Four of these seals are needed a year, each between a pneumatic gripper's housing and its bottom cover, against greased air at up to 7 bar. From the centre of the housing's 56 × 44 mm oval bore, whose mouth widens by 0.58 mm all round, the cover has a 0.8 mm deep groove. It runs from a 55.8 × 43.8 mm oval pilot out to a 64 × 52 mm oval. At (±28.5, ±15) mm the groove widens into 10.6 mm wide recesses round 3 mm holes in the cover, open at the cover's sides 33.4 mm out; 4 mm air ducts in the housing meet the two at y −15. From the duct at −28.5 mm, a channel 5 mm wide and 3 mm deep in the housing's face leads across the seal into the bore. The duct at +28.5 mm carries the air for the piston's other side, so it must stay sealed from the bore. Cover and housing meet metal to metal outside the groove.

Greased air suits nitrile rubber, and a flat seal can be cut straight from 1 mm sheet by laser. Four a year would not pay for a die.

In the 0.8 mm groove the sheet is squeezed by 20 %, while the metal faces set the cover's position. The band is 2.6 mm wide. Its section of 2.6 mm² fills about four fifths of the groove's 4.1 × 0.8 mm, so the rubber has room to spread.

The inner edge lies 0.6 mm outside the bore, just clear of the widened mouth. The outer edge leaves 0.8 mm to the groove's wall.

A 9 mm ear surrounds each of the four holes, with a 3 mm opening. As the housing's ducts are 4 mm wide, that leaves 2.4 mm of squeezed rubber between the separate duct and the bore. Over the other duct's channel the rubber is not squeezed, but at least 1.4 mm of squeezed rubber lies between the channel and the outside. At the cover's open sides the ears end 0.4 mm short of its edge. With all four ears alike, the gasket fits either way up.

The model, in CadQuery:

```python
"""Large gasket."""

import cadquery as cq

GASKET_T = 1
GASKET_IN = 0.6
# large gripper
port_x = 28.5
duct_y = 15
band, ear = 2.6, 9  # of the gasket
bore = (56, 44)


def corners(x, y):
    return [(x, y), (-x, y), (-x, -y), (x, -y)]


def oval(less):
    return bore[0] - 2 * less, bore[1] - 2 * less


ducts = corners(port_x, duct_y)

ears = cq.Workplane("XY").pushPoints(ducts).circle(ear / 2).extrude(GASKET_T)
holes = cq.Workplane("XY").pushPoints(ducts).circle(1.5).extrude(GASKET_T)
opening = cq.Workplane("XY").slot2D(*oval(-GASKET_IN)).extrude(GASKET_T)

sheet = (
    cq.Workplane("XY")
    .slot2D(*oval(-GASKET_IN - band))
    .extrude(GASKET_T)
    .union(ears)
    .cut(holes)
    .cut(opening)
)

result = sheet
```
